- Clamps and centres a spotlight's LED, insulates its leads and supports the lens.
- Datum: lamp axis, z = 0 on the metal spreader's front face, at about 65 °C.
- LED: 13.5 mm square, 1 mm thick, lit face 6 mm; solder pads at (−5.5, −5.5) and (5.5, 5.5), at mains potential. Beneath is a soft pad, 16 mm square and 1 mm thick, to be squeezed to 0.7.
- Spreader: 3 mm thick; 4.6 mm holes at y = ±11.5 for two 1.1 mm leads; M2 threads at x = ±11.5. An M3 screw tip stands 0.3 mm proud at (10.5, −7). Screw heads, 5 mm across and 2.1 mm high, sit at x = ±19.4.
- Lens: 43.6 mm rim, its back at z = 14.8. The body narrows to 6.2 mm radius at z = 2.6 and must not be touched.
- Surrounding bore: 44 mm. V-0; 100,000 a year.

The holder sits beside a warm LED at mains potential, so it is moulded in white, glass-filled PBT V-0, which stays stiff when hot.

Its pocket is 1.7 mm deep, the LED plus the squeezed pad, so two M2 screws set the squeeze by seating the base. A pad 16 mm square would stop them: it holds 256 mm³ and hardly shrinks in volume, while its recess, 16.4 mm square and 0.7 mm deep, holds 188 and the gaps beside it about 34 more. The pad's designer is therefore asked to cut it 13.5 mm square from the same 1 mm sheet, 182 mm³, which spreads to about 16 mm as the base seats. The pocket's sloping sides guide the LED to the centre. A 13 mm window leaves the light free and widens to clear the lens.

Two channels, 4 mm wide, leave the solder pads open and lead to sleeves that line the spreader's holes. The sleeves are 4.4 mm outside and 3 mm long, the full thickness of the metal.

From the 30.6 mm base a cone rises to a 43.4 mm rim. It starts narrow to pass the spreader's screw heads by at least 0.5 mm. Four pips on the rim stand 0.34 mm high, where the lens leaves 0.3, and crush slightly as it seats.

A recess under the base clears the M3 screw's tip. A plain 5.2 mm circle would leave only 0.08 mm of wall at the base's edge, too thin to mould, so the recess runs out through that edge at its full width.

The part in CadQuery (millimetres):

```python
"""LED holder."""

import math

import cadquery as cq

DRAFT = 1
PLAY = 0.2  # for loose fits
CRUSH = 0.04  # by which the pips are higher than the gap under the lens
CLEAR = {2: 2.4, 2.5: 2.9, 3: 3.2}  # holes for screws
FRONT_Z = 99
LIP_DEPTH = 2.8
RING_BORE = 44
LEDGE_Z = 76.8
SPREADER_T = 3
STUD_AT = (10.5, -7)  # M3 earth screw, in the spreader's back
PIP_R, PIP_TIP_R, PIP_H = 0.5, 0.2, 0.3  # pips on the rim give as the lens seats; PIP_H is the gap left for them
COB_W = 13.5
COB_T = 1
COB_PADS = [(-5.5, -5.5), (5.5, 5.5)]
PAD_W = 16  # once squeezed; the pad is to be cut 13.5 square
PAD_T = 0.7
POCKET_H = PAD_T + COB_T
HOLDER_T, HOLDER_R, HOLDER_WALL, WINDOW_D, CHANNEL_W = 3.1, 15.3, 1.4, 13, 4
HOLDER_SCREWS, SLEEVES = [(-11.5, 0), (11.5, 0)], [(0, -11.5), (0, 11.5)]  # M2
SLEEVE_D, SLEEVE_BORE = 4.4, 2.2  # line the spreader's holes for the LED's leads
LED_Z, LENS_Z = LEDGE_Z + SPREADER_T, FRONT_Z - LIP_DEPTH
LENS_D = RING_BORE - 2 * PLAY
LENS_RIM = 1.6
HOLDER_D, HOLDER_H = LENS_D - PLAY, LENS_Z - LENS_RIM - PIP_H - LED_Z

rim, height = HOLDER_D / 2, HOLDER_H
holder = (
    cq.Workplane("XZ")
    .polyline([
        (WINDOW_D / 2, 0),
        (HOLDER_R, 0),
        (rim, height - 1),
        (rim, height),
        (rim - HOLDER_WALL, height),
        (HOLDER_R, HOLDER_T),
        (WINDOW_D / 2 + 1, HOLDER_T),
        (WINDOW_D / 2, POCKET_H),
    ])
    .close()
    .revolve(360, (0, 0, 0), (0, 1, 0))
)

pip = cq.Solid.makeCone(PIP_R, PIP_TIP_R, PIP_H + CRUSH)
holder = holder.union(
    cq.Workplane("XY", origin=(0, 0, height))
    .polarArray(rim - HOLDER_WALL / 2, 45, 360, 4)
    .eachpoint(lambda loc: pip.moved(loc))
)

# room for the pad and for the earth screw's tip, which runs out through the base's edge
tip_x, tip_y = STUD_AT
tip_r, tip_w = math.hypot(tip_x, tip_y), CLEAR[3] + 2
holder = holder.cut(
    cq.Workplane("XY").rect(PAD_W + 2 * PLAY, PAD_W + 2 * PLAY).extrude(PAD_T)
).cut(
    cq.Workplane("XY")
    .center(1.5 * tip_x, 1.5 * tip_y)  # the slot ends at twice the tip's radius, well past the edge
    .slot2D(tip_r + tip_w, tip_w, math.degrees(math.atan2(tip_y, tip_x)))
    .extrude(PAD_T)
)

# its sloping sides centre the LED
pocket_w = COB_W + PLAY
pocket_base_w = pocket_w + 2 * COB_T * math.tan(math.radians(25))
holder = holder.cut(
    cq.Workplane("XY", origin=(0, 0, PAD_T))
    .rect(pocket_base_w, pocket_base_w)
    .workplane(offset=COB_T)
    .rect(pocket_w, pocket_w)
    .loft(ruled=True)
)

sleeve_tip_r = SLEEVE_D / 2 - SPREADER_T * math.tan(math.radians(DRAFT))
sleeve_body = cq.Solid.makeCone(
    SLEEVE_D / 2, sleeve_tip_r, SPREADER_T, cq.Vector(0, 0, 0), cq.Vector(0, 0, -1)
)
holder = holder.union(
    cq.Workplane("XY").pushPoints(SLEEVES).eachpoint(lambda loc: sleeve_body.moved(loc))
)

# channels leave the LED's pads and leads open
for pad, sleeve in zip(COB_PADS, SLEEVES):
    dx, dy = sleeve[0] - pad[0], sleeve[1] - pad[1]
    holder = holder.cut(
        cq.Workplane("XY", origin=(0, 0, POCKET_H))
        .center((pad[0] + sleeve[0]) / 2, (pad[1] + sleeve[1]) / 2)
        .slot2D(math.hypot(dx, dy) + CHANNEL_W, CHANNEL_W, math.degrees(math.atan2(dy, dx)))
        .extrude(HOLDER_T - POCKET_H)
    )

holder = holder.cut(
    cq.Workplane("XY").pushPoints(SLEEVES).circle(SLEEVE_BORE / 2).extrude(height, both=True)
).cut(
    cq.Workplane("XY").pushPoints(HOLDER_SCREWS).circle(CLEAR[2] / 2).extrude(height, both=True)
)

result = holder
```
